An ultrasonic distance sensor has to look forward from under the top plate of a classroom robot, 2,000 a year. Taking the middle of the plate's underside as datum, with y to the rear, the plate offers M2 clearance holes at x ±20.5, y -18.7 mm, screwed from above, while two 4 mm screw heads project below it at x -12.5 and 15.5, y -12.5, and 4.7 mm hexagon posts stand at x ±30, y -22.5. The sensor's board, 46 x 22 mm, is upright with its front face at y -18.8 and its centre 15.8 mm down; it has M2 fixings on 41 x 17 mm, and its two 16 mm transducers, at x ±13 mm, reach forward to y -29.3 and must not be covered.

One bend gives everything required: an upright face for the sensor and a foot to hang it by. The parts are light, so 1.21 mm 5052 sheet, laser cut and bent, is stiff enough.

The face's front is at y -26 mm. That leaves 6 mm behind it for spacers to the board, and the transducers stand 3.3 mm proud through 16.6 mm holes. The face is 47 mm wide, which covers the fixings and passes between the posts.

The foot runs back under the plate and carries press nuts for the two screws from above, because a loose nut over the board would be hard to hold. It is 50.6 mm wide, to keep 4.8 mm from each nut's centre to the side edge. Two 5 mm holes clear the screw heads. Only the middle 36 mm is bent, with a relief slot at each end so that the corners don't tear.

The part in CadQuery (millimetres):

```python
"""Sonar bracket."""

import cadquery as cq

THIN, THIN_BEND = 1.21, 1.25  # the sheet's thickness and its bend's inside radius
THIN_OUT = THIN + THIN_BEND
PCB = 1.6
CLEAR = {2: 2.2, 2.5: 2.7, 3: 3.4}
PRESS_NUT = {2: (3.5, 4.5, 1.6), 3: (4.2, 6.3, 1.5)}  # hole in the sheet, body, height
DECK_Z = 68.5
SPACER_L = 6
STANDOFF_L = 5
POST_L = 44
BAY_H = 22
BAY_Z = DECK_Z + SPACER_L
NUT_EDGE = 4.8  # from a press nut's centre to the sheet's edge
BOARD_Z = BAY_Z + BAY_H + STANDOFF_L
PLATE_Z = BOARD_Z + PCB + POST_L
SONAR_Z = 131.3
SONAR_X = 13
SONAR_D = 16
FACE_Y, FACE_X, FACE_TOP, FACE_BOTTOM, FACE_NECK = -26, 23.5, -1, -27.1, 18  # z from the top plate's underside
FACE_SCREW = (20.5, -18.7)
FOOT_BACK = -8
SONAR_HOLES = (41, 17)
LIDAR_AT = (1.5, 1.5)
LIDAR_HOLES = 28


def corners(x, y):
    return [(sx * x, sy * y) for sy in (-1, 1) for sx in (-1, 1)]


def fold(centre, thickness, radius, half_width):
    """A right-angle bend along X about centre, from the top a quarter turn to the front."""
    outer = radius + thickness
    diagonal = 0.5**0.5
    return (
        cq.Workplane("YZ", origin=centre)
        .moveTo(0, radius)
        .lineTo(0, outer)
        .threePointArc((-outer * diagonal, outer * diagonal), (-outer, 0))
        .lineTo(-radius, 0)
        .threePointArc((-radius * diagonal, radius * diagonal), (0, radius))
        .close()
        .extrude(half_width, both=True)
    )


FACE_SCREWS = [(side * FACE_SCREW[0], FACE_SCREW[1]) for side in (-1, 1)]
LIDAR_SCREWS = [(LIDAR_AT[0] + x, LIDAR_AT[1] + y) for x, y in corners(LIDAR_HOLES / 2, LIDAR_HOLES / 2)]
SONAR_SCREWS = corners(SONAR_HOLES[0] / 2, SONAR_HOLES[1] / 2)


def face_plate():
    sonar_z = SONAR_Z - PLATE_Z
    slot_x = FACE_NECK + THIN / 2
    return (
        cq.Workplane("XZ", origin=(0, FACE_Y, 0))
        .pushPoints([(0, (FACE_TOP + FACE_BOTTOM) / 2)])
        .rect(2 * FACE_X, FACE_TOP - FACE_BOTTOM)
        .extrude(-THIN)
        .edges("|Y and <Z")
        .fillet(3)
        .edges("|Y and >Z")
        .fillet(1)
        .pushPoints([(0, -THIN_OUT / 2)])
        .rect(2 * FACE_NECK, THIN_OUT)
        .cutBlind(-THIN)
        .pushPoints([(-slot_x, -THIN_OUT), (slot_x, -THIN_OUT)])
        .slot2D(3 + THIN, THIN, 90)
        .cutBlind(-THIN)
        .pushPoints([(-SONAR_X, sonar_z), (SONAR_X, sonar_z)])
        .circle(SONAR_D / 2 + 0.3)
        .cutBlind(-THIN)
        .pushPoints([(x, sonar_z + z) for x, z in SONAR_SCREWS])
        .circle(CLEAR[2] / 2 + 0.1)
        .cutBlind(-THIN)
    )


def face_foot():
    front = FACE_Y + THIN_OUT
    return (
        cq.Workplane("XY")
        .pushPoints([(0, (front + FOOT_BACK) / 2)])
        .rect(2 * (FACE_SCREW[0] + NUT_EDGE), FOOT_BACK - front)
        .extrude(-THIN)
        .edges("|Z")
        .fillet(1.5)
        .pushPoints(LIDAR_SCREWS[:2])  # room for their heads
        .circle(2.5)
        .cutBlind(-THIN)
        .pushPoints(FACE_SCREWS)
        .circle(PRESS_NUT[2][0] / 2)
        .cutBlind(-THIN)
    )


result = (
    face_foot()
    .union(fold((0, FACE_Y + THIN_OUT, -THIN_OUT), THIN, THIN_BEND, FACE_NECK))
    .union(face_plate())
)
```
